The right flank of a pool robot has a gap between its upper shell and rear housing, and a louvred cover must close it while letting a steering jet out. Measured from the floor below the rear axle (x forward, y to the right, z up), the gap's upper edge runs from x -40, z 262 to x 302, z 233, and its lower edge through (-40, 240), (186, 207), (198, 188) and (317, 169). The jet tube ends at y 142, is 49 x 39 mm inside, and has its centre at x 240, z 206.5; its 12 m³ an hour push with about 7 N. Two shell tabs, with their outer faces at y 133.5, take 2.9 mm screws from inside at (110, 233) and (290, 212). The flank's skin lies near y 159 in the middle. At the rear, the lid's hinge reaches out to y 80 and down to z 254. It stands in sun and chlorinated water, and knocks against pool walls. Yearly need: 30,000.

Sun and knocks point to ASA, which keeps its colour and toughness outdoors. The band is moulded and drawn sideways, so the gaps between louvres lie along the draw and need no slides; each has 0.6 degrees of draft.

The louvres are about 1.5 mm thick and lean at 48 degrees. Their spacing grows from 5.6 mm at the rear to 12 mm forward, which leaves the widest gaps at the jet. A closed floor runs behind them, about 12 mm deep at the jet and shallower toward the rear, and the gaps break through it only at the jet. So water leaves there, and the rest of the flank stays shut. This opening is 50 x 40 mm and centred on the tube, at x 240, z 206.5, so the floor leaves the tube's whole mouth free, with at least 0.5 mm to spare all round. Its corners are square; the band's lower rim trims the lower rear one by about 1 mm, clear of the tube's rounded mouth. With an opening of 46 x 36 mm, 3 mm behind and 2 mm above the tube's centre, the floor would cover the front 4 mm and the lowest 3 mm of the mouth, about 16% of it, and throw that water back inside.

Two bosses reach inward to the shell's tabs and take the screws from inside, so no screw head shows. The floor and plain rear end are 2.5 mm thick. The rear end is cut away for the lid's hinge.

The part in build123d (millimetres):

```python
"""Right band. Here y runs to the left, so this flank lies at negative y."""

import math
from functools import cache
from build123d import *

WALL = 2.5
CREASE = (259, 0.085, -24, (-13, 143), (190, 157), (369, 161), 388)
FLANK = [(205, 0.42, 0, (10, 127), (190, 164), (385, 178), 400), CREASE]
SEAM = [(-50, 310.5), (14, 290.5, 100), (231, 279, 2000), (430, 270)]  # a line over the shell, whose tabs begin 4.4 mm under it
SHELL_DROP = 3.4
BAND_LOW = [(-40, 239.8), (186, 207, 14), (198, 188), (317, 169)]
BAND_NOSE = (302, 233.3, 18)
LOUVRE_ANGLE, LOUVRE_T, BAND_OUT = 48, 1.5, 164.6
JET_Z, JET_W, JET_H = 206.5, 46, 36
PUMP_X = 240
APRON_HALF = 80
PILOT = {2.9: 2.4, 4.2: 3.4, 4.8: 4}  # mouths of the drafted holes for thread-forming screws
BAND_SCREWS, BAND_TAB_Y = [(110, 233), (290, 212)], 131
CUT, KEEP = Mode.SUBTRACT, Mode.INTERSECT
SIDE_VIEW = Plane.XZ  # sketches are (x, z); depth runs along -y
FAR = 600


def tan(degrees):
    return math.tan(math.radians(degrees))


def height(line, x):
    """The height of a line of (x, z) points at x."""
    a, b = next((a, b) for a, b in zip(line, line[1:]) if x <= b[0])
    return a[1] + (b[1] - a[1]) * (x - a[0]) / (b[0] - a[0])


def outline(points, inset=0.0, z=0.0, plane=Plane.XY):
    """A closed outline through (u, v) or (u, v, corner radius), moved inward by inset."""
    spots = [Vector(p[0], p[1], z) for p in points]
    hand = math.copysign(1, sum(a.X * b.Y - b.X * a.Y for a, b in zip(spots, spots[1:] + spots[:1])))
    corners = []
    for k, p in enumerate(points):
        a, b = (spots[k] - spots[k - 1]).normalized(), (spots[(k + 1) % len(spots)] - spots[k]).normalized()
        turn = math.atan2(a.cross(b).Z, a.dot(b))
        inward = Vector(-a.Y - b.Y, a.X + b.X).normalized() * hand
        tip, convex = spots[k] + inward * (inset / math.cos(turn / 2)), math.copysign(1, turn * hand)
        r = max(p[2] - inset * convex, 0.3) if len(p) > 2 and p[2] else 0
        run = r * math.tan(abs(turn) / 2)
        corners.append((tip - a * run, tip + inward * (convex * r * (1 / math.cos(turn / 2) - 1)), tip + b * run, r))
    edges = []
    for (start, mid, end, r), after in zip(corners, corners[1:] + corners[:1]):
        if r:
            edges.append(Edge.make_three_point_arc(*(plane.from_local_coords(v) for v in (start, mid, end))))
        if (after[0] - end).length > 1e-6:
            edges.append(Edge.make_line(plane.from_local_coords(end), plane.from_local_coords(after[0])))
    return Wire(edges)


def rect(u0, u1, v0, v1, r=0):
    return [(u0, v0, r), (u1, v0, r), (u1, v1, r), (u0, v1, r)]


def centred(u, v, w, h, r=0):
    return rect(u - w / 2, u + w / 2, v - h / 2, v + h / 2, r)


def both(half):
    """An outline that is symmetric about v = 0, from its half."""
    return [(p[0], -p[1], *p[2:]) for p in half if p[1]][::-1] + list(half)


def prism(points, z0, z1, draft=1.0, inset=0.0, plane=Plane.XY):
    """An outline at z0, drawn to z1 and narrowing on its way by the draft."""
    if not draft:
        return Solid.extrude(Face(outline(points, inset, z0, plane)), plane.z_dir * (z1 - z0))
    return Solid.make_loft([outline(points, inset, z0, plane), outline(points, inset + abs(z1 - z0) * tan(draft), z1, plane)], True)


def slab(profile, y0=-FAR, y1=FAR, draft=0.0, inset=0.0):
    """A side profile of (x, z), drawn across from y0 to y1."""
    return prism(profile, -y0, -y1, draft, inset, SIDE_VIEW)


def turned(profile, u=0.0, v=0.0, plane=Plane.XY):
    """A profile of (radius, z) revolved about the normal of the plane through (u, v)."""
    return Solid.revolve(Face(outline(profile, plane=Plane.XZ)), 360, Axis.Z).transform_shape(Plane(plane.location * Pos(u, v)).reverse_transform)


def pin(u, v, d, z0, z1, draft=0.6, plane=Plane.XY):
    """A round of diameter d at z0, narrowing toward z1 by the draft."""
    return turned([(0, z0), (d / 2, z0), (d / 2 - abs(z1 - z0) * tan(draft), z1), (0, z1)], u, v, plane)


def boss(u, v, screw, root, tip, plane=Plane.XY):
    """A drafted boss for a thread-forming screw."""
    return pin(u, v, 2.1 * screw + 2 * abs(tip - root) * tan(0.6), root, tip, 0.6, plane)


def pilot(u, v, screw, mouth, floor, plane=Plane.XY):
    return pin(u, v, PILOT[screw], mouth, floor, 0.6, plane)


def level(z, fall):
    return Plane((0, 0, z), x_dir=(1, 0, -fall), z_dir=(fall, 0, 1))


def on_level(half, z, fall, inset=0.0):
    stretch = math.hypot(1, fall)
    return outline([(p[0] * stretch, *p[1:]) for p in both(half)], inset, 0, level(z, fall))


def hull_half(row):
    _, _, rear, rear_corner, widest, front_corner, front = row
    return [(rear, 0, 700), (*rear_corner, 44), (*widest, 1400), (*front_corner, 48), (front, 0, 450)]


def lofted(rows, half, inset=0.0, drop=0.0, ruled=False):
    return Solid.make_loft([on_level(half(row), row[0] - drop, row[1], inset) for row in rows], ruled)


def tab_half(x, z):
    """Half the thickness of the shell's tab at its screw."""
    return 1.8 - (height(SEAM, x) - SHELL_DROP - 1 - z) * tan(0.55)


def band_profile():
    return [(-40, CREASE[0] + 40 * CREASE[1]), *BAND_LOW, BAND_NOSE]


def band_floor(t=0.0):
    """All that lies inboard of the floor of the right band's louvres, t behind it."""
    return prism(rect(-300, 400, -200, 200), -t, -200, 0, plane=Plane((50, -141.5, 242), x_dir=(1, -0.055, 0), z_dir=(-0.055, -1, -0.09)))


def louvre_lines():
    """Where each louvre crosses the height of the jets: close at the rear, wider toward the front."""
    spots, x = [], 8.0
    while x < 358:
        spots.append(x)
        x += 5.6 if x < 120 else min(5.6 + (x - 120) * 0.06, 12)
    return spots


def band_room(t):
    run = 1 / tan(LOUVRE_ANGLE)
    start = louvre_lines()[0] - 2.5
    plain = slab([(-80, 150), (start - 55 * run, 150), (start + 75 * run, 280), (-80, 280)])
    return (lofted(FLANK, hull_half, t, -0.2, True) & plain).fuse(band_floor(t) - plain)


def band_end():
    """What is cut from the right band at the rear, for the hinge of the lid."""
    return prism([(-40, 225), (-80, 225), (-58, 253.2), (-APRON_HALF - 1.6, 253.6), (-APRON_HALF - 1.6, 270), (-40, 270)], -60, 30, 0, plane=Plane.YZ)


@cache
def make_right_band():
    run = 1 / tan(LOUVRE_ANGLE)
    profile = band_profile()
    with BuildPart() as band:
        add(slab(profile, -50, -BAND_OUT, 0.55, -0.6))
        gaps = []
        for a, b in zip(louvre_lines(), louvre_lines()[1:]):
            a, b = a + LOUVRE_T / 2, b - LOUVRE_T / 2
            gaps.append(slab([(a - 50 * run, JET_Z - 50), (b - 50 * run, JET_Z - 50), (b + 65 * run, JET_Z + 65), (a + 65 * run, JET_Z + 65)], -170, -120, 0.6))
        field = slab(profile, -170, -120, 0.6, 1.9)
        jet = slab(centred(PUMP_X, JET_Z, JET_W + 4, JET_H + 4), -170, -120, 0.6, -0.5)  # clears the tube's mouth of 49 x 39 mm; square, as a round can start on a gap's edge and spoil its cut
        field = field.cut(band_floor().cut(jet))
        add([piece for gap in gaps for piece in (gap & field or Compound()).solids()], mode=CUT)
        add(lofted(FLANK, hull_half, ruled=True), mode=KEEP)
        add(band_room(WALL), mode=CUT)
        for x, z in BAND_SCREWS:
            tip, root = BAND_TAB_Y + 1.2 + tab_half(x, z), 140.8 + 0.055 * (x - 50) + 0.09 * (z - 242)
            add(boss(x, z, 2.9, root, tip, SIDE_VIEW))
            add(pilot(x, z, 2.9, tip, root - 0.3, SIDE_VIEW), mode=CUT)
        add(band_end(), mode=CUT)
    return band.part


result = make_right_band()
```
